- A floor track's rail beams stop at 6 m, but the shaft rail on top runs 375 mm further, so that a robot tower stays on it while an absorber stops it. This piece carries that end.
- Datum: the end of the 6 m beam, with distances outward.
- Under the shaft rail, the beam's top offers a 60 mm wide strip with two 8.2 mm slots 30 mm apart. The beam is 30 mm high.
- The shaft rail is screwed down at 0, 150 and 300 mm, in two rows over those slots. Its nut strips, 12 mm wide and 5 mm thick, slide through from the beam.
- Underneath, an anchored pad is centred at 40 mm. At the side, a cross tie 60 mm wide is centred at 420 mm; the steel shim under it, just as wide, reaches under this piece too.
- On one of each robot's two pieces, a limit switch is screwed to the inner side slot, centred at 146 mm.
- Load: two bearing blocks, 200 mm apart, with up to 1.3 kN each.
- Four a year.

The nut strips have to pass the joint without a step, so the slots must continue exactly. That settles the section: 30 x 60 mm slotted 6063 profile with the beam's slots, laid flat. The strips then also splice the two lengths, and the rail on top bridges the joint.

The free size is the length. The rail needs 375 mm, but the cross tie's far edge lies at 450 mm. Sawn to 450 mm, the piece backs the tie over its whole width, and both end in one line. It is held near both ends: by the pad at 40 mm and by the tie at 420 mm, where the shim bears the load.

Only the saw cut matters. It must be square and free of burrs in the slots, or the strips will catch. Nothing is drilled, since rail, pad, tie and switch all hold on the slots.

The part in build123d (millimetres):

```python
"""Track extension, drawn standing: length along z from 0, width along x, height along y. Both ends are alike, so z = 0 can be the end at the beam."""

import functools
from build123d import *

CELL, SMALL_CELL = 30, 20
SERIES = {
    CELL: dict(mouth=8.2, lip=2.1, room=16.5, upright=5.4, floor=9.2, depth=9, core=6.8, corner=2),
    SMALL_CELL: dict(mouth=6.2, lip=1.6, room=10.6, upright=3.7, floor=5.8, depth=6.1, core=4.2, corner=1.5),
}
WEB = 3  # extra webs of a section of 2 by 3 cells; not used here
CORE_THREAD = 24  # tapped depth in a profile's end
EXTENSION_L = 450  # beyond the 6 m stock length, for the absorbers' stroke; the shaft rails and nut strips splice it
Z = Vector(0, 0, 1)


def on_face(points, height):
    return [(x, y, height) for x, y in points]


def row(count, pitch):
    return [(k - (count - 1) / 2) * pitch for k in range(count)]


def cores(nx, ny, cell=CELL):
    return [(x, y) for x in row(nx, cell) for y in row(ny, cell)]


@functools.cache
def profile_section(nx, ny, cell=CELL):
    """Slotted profile of nx by ny cells: a slot to each outer cell face, a core in each cell, a void between the cells."""
    s = SERIES[cell]
    half = [(s["mouth"] / 2, -1), (s["mouth"] / 2, s["lip"]), (s["room"] / 2, s["lip"]), (s["room"] / 2, s["upright"]), (s["floor"] / 2, s["depth"])]
    narrow, wide = (cell - s["room"]) / 2 - 2, s["depth"]
    with BuildSketch(mode=Mode.PRIVATE) as section:
        RectangleRounded(nx * cell, ny * cell, s["corner"])
        for turn, along, across in ((0, nx, ny), (90, ny, nx), (180, nx, ny), (270, ny, nx)):
            with Locations([Rot(0, 0, turn) * Pos(u, -across * cell / 2) for u in row(along, cell)]):
                Polygon(*half, *[(-u, v) for u, v in reversed(half)], align=None, mode=Mode.SUBTRACT)
        for turn, along, across in ((0, nx, ny), (90, ny, nx)):
            face = across * cell / 2
            end = [(wide, face - wide - 1.5), (narrow, face - narrow - 1.5), (narrow, face - s["lip"])]
            end += [(-u, v) for u, v in reversed(end)]
            for u in row(along - 1, cell):
                with Locations(Rot(0, 0, turn) * Pos(u, 0)):
                    Polygon(*end, *[(-a, -b) for a, b in end], align=None, mode=Mode.SUBTRACT)
        if (nx, ny) == (2, 3):
            with GridLocations(cell, 0, 2, 1):
                Rectangle(WEB, 2 * cell)
            with GridLocations(0, 2 * cell, 1, 2):
                Rectangle(cell, WEB)
        with Locations(cores(nx, ny, cell)):
            Circle(s["core"] / 2, mode=Mode.SUBTRACT)
    return section.sketch


nx = 2
ny = 1
length = EXTENSION_L
cell = CELL
tapped = False

section = profile_section(nx, ny, cell)
with BuildPart(mode=Mode.PRIVATE) as bar:
    extrude(section, amount=length, dir=Z)
    if tapped:
        with Locations(on_face(cores(nx, ny), 0) + on_face(cores(nx, ny), length)):
            Cylinder(4, 2 * CORE_THREAD, mode=Mode.SUBTRACT)

result = bar.part
```
